The tail of a spraying drone needs a light cover over its voltage converter and a radio aerial, which must be able to send through it. x runs to the tail from the rotors' centre, z from the ground.

The frame is 330 mm wide, ends at x 432, and has its deck's top at z 803. Up to there the deck is wider than the frame, and reaches at least 188 mm either side of the middle. The converter stands on the deck at x 478, 50 × 90 × 24 mm. The aerial hangs at x 500, y 62, down to z 722. A battery slides upright with its rear face at x 370; its plug reaches back to x 422, 42 mm either side of the middle. The plug drops into a socket that stands on the deck, up to z 857 and back to x 424, with screwed ears out to 54 mm either side.

M4 threads wait on tabs that lean in 3° toward the top: at x 526, y ±100 and at x 485, y ±170, all at z 778. Foam 15 mm thick lies on the deck and seals when pressed in by 5 mm. A beacon sits on top at x 412, y 95, with two M4 screws 14 mm apart and a lead between them. Sun, rotor wash and daily hosing. 200 a year.

Radio must pass and sun must not embrittle it, so the hood is ASA. It is thermoformed, which suits 200 a year, with a 2 mm wall. Every side leans 3°, which frees it from the mould and matches the tabs; outer edges have 10 mm radii, or 7 mm round the bay for the battery's plug.

The lower edge has two levels. Behind x 435 it goes down to z 716, 6 mm below the aerial's tip. Ahead of that it steps up over the frame to z 813, where it sinks 5 mm into the foam.

The front wall stands at x 377, 7 mm behind the battery. Round the battery's plug it turns back in a bay that ends at x 427 and is 124 mm wide, so the pack lifts out with the hood in place. The flat top at z 874 clears the converter and carries the beacon. The holes are 4.5 mm for the M4 screws.

The part in FreeCAD (millimetres):

```python
"""Rear hood."""

import math
import FreeCAD as App
import Part
from FreeCAD import Vector


def sin(degrees):
    return math.sin(math.radians(degrees))


def cos(degrees):
    return math.cos(math.radians(degrees))


ARM_Z = 755
BEAM_X = 432
BEAM_H = 90
FRAME_TOP = ARM_Z + BEAM_H / 2
PLATE_T = 3  # decks and floors
DECK_Z = FRAME_TOP + PLATE_T
HOOD_WALL, HOOD_R, HOOD_DRAFT, HOOD_HALF, HOOD_LOW, HOOD_SILL = 2, 10, 3, 170, 716, 813
TAIL_X, REAR_HOOD_X, REAR_HOOD_TOP = 527, 377, 874
HOOD_NOTCH, HOOD_CUT_X, HOOD_CUT_HALF, HOOD_CUT_R = BEAM_X + 3, 427, 62, 12  # the rear hood's wall goes round the battery socket
HOOD_SCREW = 19
HOOD_TAB_Y = 100
TAIL_SKIN = 0.001  # a film that closes the tail's screw holes on the outside
BEACON = (412, 95)
BEACON_SCREWS = (-7, 7)
Z = Vector(0, 0, 1)


def facet(azimuth, elevation, point):
    return Vector(cos(azimuth) * cos(elevation), sin(azimuth) * cos(elevation), sin(elevation)), Vector(*point)


def faceted(facets, radius, wall=0):
    """The convex body inside these planes and their mirror images, with all edges rounded; with wall, the room inside it."""
    body = Part.makeBox(2000, 2000, 500, Vector(-1000, -1000, 600))
    for normal, point in facets:
        distance = normal.dot(point)
        for side in (1, -1) if normal.y > 1e-9 else (1,):
            way = Vector(normal.x, normal.y * side, normal.z)
            beyond = Part.makeBox(6000, 6000, 3000, Vector(-3000, -3000, 0))
            beyond.Placement = App.Placement(way * (distance - radius), App.Rotation(Z, way))
            body = body.cut(beyond)
    rounded = body.Solids[0].makeOffsetShape(radius - wall, 1e-4, inter=True, join=0)
    return Part.makeSolid(rounded)


HOOD_SIDE = facet(90, HOOD_DRAFT, (0, HOOD_HALF, HOOD_SILL))
TAIL_WALL = facet(0, HOOD_DRAFT, (TAIL_X, 0, DECK_Z))
UNDER_HOOD = facet(0, -90, (0, 0, HOOD_LOW - 3 * HOOD_R))
REAR_HOOD = [HOOD_SIDE, TAIL_WALL, UNDER_HOOD, facet(180, HOOD_DRAFT, (REAR_HOOD_X, 0, HOOD_SILL)),
             facet(0, 66, (485, 0, REAR_HOOD_TOP)), facet(0, 90, (0, 0, REAR_HOOD_TOP))]
BAY = [facet(0, -HOOD_DRAFT, (HOOD_CUT_X, 0, HOOD_SILL)), facet(90, -HOOD_DRAFT, (0, HOOD_CUT_HALF, HOOD_SILL))]


def lies_on(edge, solid):
    """Whether the middle of an edge is on the skin of a solid."""
    middle = edge.valueAt((edge.FirstParameter + edge.LastParameter) / 2)
    return Part.Vertex(middle).distToShape(solid.Shells[0])[0] < 1e-3


def hood_body(wall=0):
    plain = faceted(REAR_HOOD, HOOD_R, wall)
    bay = faceted(BAY, HOOD_CUT_R, -wall)
    body = plain.cut(bay).Solids[0]
    rim = [e for e in body.Edges if lies_on(e, plain) and lies_on(e, bay)]
    return body.makeFillet(HOOD_R - 3 - wall, rim)


def tab_screw(wall, near):
    """The place on the outside of a hood's wall where the screw of a deck tab goes in."""
    normal, point = wall
    level = Vector(normal.x, normal.y, 0).normalize()
    inset = HOOD_WALL + 2 * PLATE_T
    middle = Vector(near[0], near[1], FRAME_TOP - PLATE_T)  # on the axis of the tab's bend
    middle += level * ((normal.dot(point - middle) - inset) / normal.dot(level))
    run = level * sin(HOOD_DRAFT) - Z * cos(HOOD_DRAFT)
    return middle + normal * inset + run * HOOD_SCREW


def drill(shape, at, way, d, skin=0):
    """A hole through the hood's wall, from a point on its outside; with skin, that much of the wall stays over it."""
    start = at + way * skin if skin else at - way
    return shape.cut(Part.makeCylinder(d / 2, HOOD_WALL + 2, start, way))


hood = hood_body().cut(hood_body(HOOD_WALL))
hood = hood.cut(Part.makeBox(600, 400, HOOD_LOW, Vector(0, -200, 0)))
hood = hood.cut(Part.makeBox(HOOD_NOTCH, 400, HOOD_SILL, Vector(0, -200, 0)))

for wall, near, skin in ((HOOD_SIDE, (485, HOOD_HALF), 0), (TAIL_WALL, (TAIL_X, HOOD_TAB_Y), TAIL_SKIN)):
    at, normal = tab_screw(wall, near), wall[0]
    for side in (1, -1):
        hood = drill(hood, Vector(at.x, at.y * side, at.z), Vector(-normal.x, -normal.y * side, -normal.z), 4.5, skin)

for x in (0, *BEACON_SCREWS):  # for its lead and screws
    hood = drill(hood, Vector(BEACON[0] + x, BEACON[1], REAR_HOOD_TOP), Vector(0, 0, -1), 4.5)

result = hood
Part.show(result)
```
